Keep grease in a ball bearing and dust and hose water out, at 400 rpm and from -15 to +80 °C. Surplus grease from a gun must still be able to escape past the seal.

Heights are from the ball plane, the same on both sides. A flat steel stiffener, radius 30.5 to 36.8 and 0.8 thick, belongs to the seal; its inner face is at 8. The standing outer ring has a shoulder at 8, a groove of radius 37.9 from 8 to 9.5, then a mouth of 37.5. The seal must go in by hand pressure and stay. The inner ring turns at radius 28.5.

Inside, the cage reaches 7.5 at radius 32.5 and 6.6 at radius 29. Outside, a turning collar of radius 28.5 to 29.1 ends at 9.5. We fit 100,000 a year.

Nitrile stands the grease and the temperatures, and pressing and curing it on the steel ring makes the bond in the same step.

The rim has a radius of 38.1. It is squeezed 0.6 through the mouth, then sits 0.2 tight in the groove; a slope on its inner side leads it in. Rubber covers the steel's outer face to a total of 1.6.

The lip's bore is 56.5 on a 57 mm ring, so it always presses. It hangs on a neck about 0.3 thick and points outward: pressure from inside lifts it and lets old grease out, while water from outside pushes it down. The hinge dips to 7.2, where the cage is lower, and the lip's back ends at 8.6, leaving 0.9 to the turning collar for it to lift. There are no undercuts, so the seal lifts straight out of a mould that opens along the axis.

The part in FreeCAD (millimetres):

```python
"""Seal. Rubber on the frame: its rim snaps into the outer ring and its lip presses on the inner ring.

z = 0 is the frame's inner face, at height 8 from the ball plane; z runs outward.
"""

import FreeCAD as App
import Part
from FreeCAD import Vector

land_d = 57
mouth_r = 37.5
seal_groove_r = 37.9
frame_t, frame_in, frame_out = 0.8, 30.5, 36.8  # stiff enough not to dish under the grease gun
seal_t, rim_lead, rim_top, rim_squeeze = 1.6, 0.7, 1.3, 0.2
lip_top, lip_edge, lip_squeeze = 0.1, 0.3, 0.25  # old grease lifts the lip at 0.3 bar, well short of the turning collar
knee, neck, lip_back, web_r = (29.2, -0.8), (29.4, -0.3), (28.9, 0.6), 29.8  # it points outward and hinges at a thin neck
land_r = land_d / 2


def make_seal_frame():
    return Part.makeCylinder(frame_out, frame_t).cut(Part.makeCylinder(frame_in, frame_t))


rim, lip = seal_groove_r + rim_squeeze, land_r - lip_squeeze
points = [(lip, lip_top - lip_edge), knee, (frame_in, 0), (mouth_r, 0), (rim, rim_lead), (rim, rim_top), (frame_out, seal_t),
          (web_r, seal_t), neck, lip_back, (lip, lip_top)]
profile = Part.Face(Part.makePolygon([Vector(x, 0, z) for x, z in points + points[:1]]))
seal = profile.revolve(Vector(0, 0, 0), Vector(0, 0, 1), 360)
seal = seal.cut(make_seal_frame())

result = seal
Part.show(result)
```
